A wearable seat stands on the floor through two narrow legs. Each ends in a plastic stub that needs a foot.

Requirements:
- The stub is 18 wide, 20 deep and 17 long below a flat shoulder. A barb stands out 0.8 on its left and right sides, from 10 to 12.4 below the shoulder. Its end is bevelled at front and rear, 2 high and 3 deep, and by 1 at left and right.
- The sole lies between 20 and 30 below the shoulder.
- Load: 707 N along the leg with 203 N across, front to rear. A hard sit doubles this.
- The leg meets the floor upright or leaning by about 16 degrees.
- It must grip dry workshop floors, and nothing hard may reach the floor as it wears.
- It goes on without adhesive, stays on in walking, and can be replaced.
- Make 40,000 a year.

Grip, cushioning and a push-on fit all point to a solid rubber cap, like a crutch's tip. I choose natural rubber at 70 Shore A, pressed in a mould and stripped off its barbed core.

The socket follows the stub but is 0.2 smaller on each side, so the rubber is stretched and closes behind the barb. No screw or insert is needed, and nothing hard lies in the sole.

The foot is 25 × 28 and 25 high. That leaves 8 of solid rubber under the stub, where the load presses with 707 / (18 × 20) = 2 MPa. The walls beside the stub are about 3.5 to 4 thick, and 2.8 at the barb.

The sole rises toward front and rear over large rounds, so a leaning leg rolls onto rubber instead of an edge. The rounds leave a flat only 1.6 wide in the middle, and the middle groove takes that, so an upright leg stands on a crown that flattens under load. Three shallow grooves run across it as tread, square to the front-to-rear load.

The model, in CadQuery:

```python
"""Foot. A closed cap of 70 Shore A: nothing hard lies in its sole."""

import math

import cadquery as cq

RIB_DRAFT = 0.5
FOOT_W, FOOT_D, FOOT_H, SOLE_H = 25, 28, 25, 6
STUB_W = 18
STUB_D = 20
STUB_H = 17
STUB_CROWN = (3, 2)
BARB, BARB_H, BARB_DEPTH, FOOT_GRIP = 0.8, 2.4, 10, 0.2  # the foot is stretched over it like a crutch's tip


def foot_stub(less=0):
    """The barbed stub that carries the foot, or the foot's socket, which is so much less a side. Its end follows the crown of the sole"""
    x, y, (run, rise) = STUB_W / 2 - less, STUB_D / 2 - less, STUB_CROWN
    edge = [(x, 1), (x, -BARB_DEPTH), (x + BARB, -BARB_DEPTH), (x + BARB, -BARB_DEPTH - 0.6), (x, -BARB_DEPTH - BARB_H), (x, 1 - STUB_H), (x - 1, -STUB_H)]
    crown = [(y, 1), (y, rise - STUB_H), (y - run, -STUB_H - 0.1)]
    middle = cq.Workplane("XZ").polyline(edge + [(-u, v) for u, v in reversed(edge)]).close().val()
    end = middle.offset2D(-y * math.tan(math.radians(RIB_DRAFT)), "intersection")[0].translate(cq.Vector(0, -y, 0))
    stub = cq.Workplane(obj=cq.Solid.makeLoft([middle, end])).mirror("XZ", union=True)
    return stub.intersect(
        cq.Workplane("YZ", origin=(-STUB_W, 0, 0))
        .polyline(crown + [(-u, v) for u, v in reversed(crown)])
        .close()
        .extrude(2 * STUB_W)
    )


sole = (
    cq.Sketch()
    .polygon([
        (-FOOT_D / 2 - 1, 1),
        (-FOOT_D / 2 - 1, SOLE_H + 0.6 - FOOT_H),
        (-5, -FOOT_H),
        (5, -FOOT_H),
        (FOOT_D / 2 + 1, SOLE_H + 0.6 - FOOT_H),
        (FOOT_D / 2 + 1, 1),
        (-FOOT_D / 2 - 1, 1),
    ])
    .vertices("<Y")
    .fillet(14)
)

foot = (
    cq.Workplane("XY")
    .placeSketch(cq.Sketch().rect(FOOT_W, FOOT_D).vertices().fillet(4))
    .extrude(-FOOT_H - 1, taper=RIB_DRAFT)
    .intersect(cq.Workplane("YZ", origin=(-FOOT_W, 0, 0)).placeSketch(sole).extrude(2 * FOOT_W))
)

# the rim of the sole, without the lines that run across it
foot = (
    foot.edges()
    .filter(
        lambda e: e.BoundingBox().zmax < SOLE_H + 2 - FOOT_H
        and (e.BoundingBox().xlen < FOOT_W / 2 or abs(e.Center().y) > FOOT_D / 2 - 1)
    )
    .fillet(1.5)
)

tread = (
    cq.Workplane("YZ", origin=(-FOOT_W, 0, 0))
    .pushPoints([(y, -FOOT_H + abs(y) / 12) for y in (-4.5, 0, 4.5)])
    .circle(0.8)
    .extrude(2 * FOOT_W)
)

result = foot.cut(tread).cut(foot_stub(FOOT_GRIP))
```
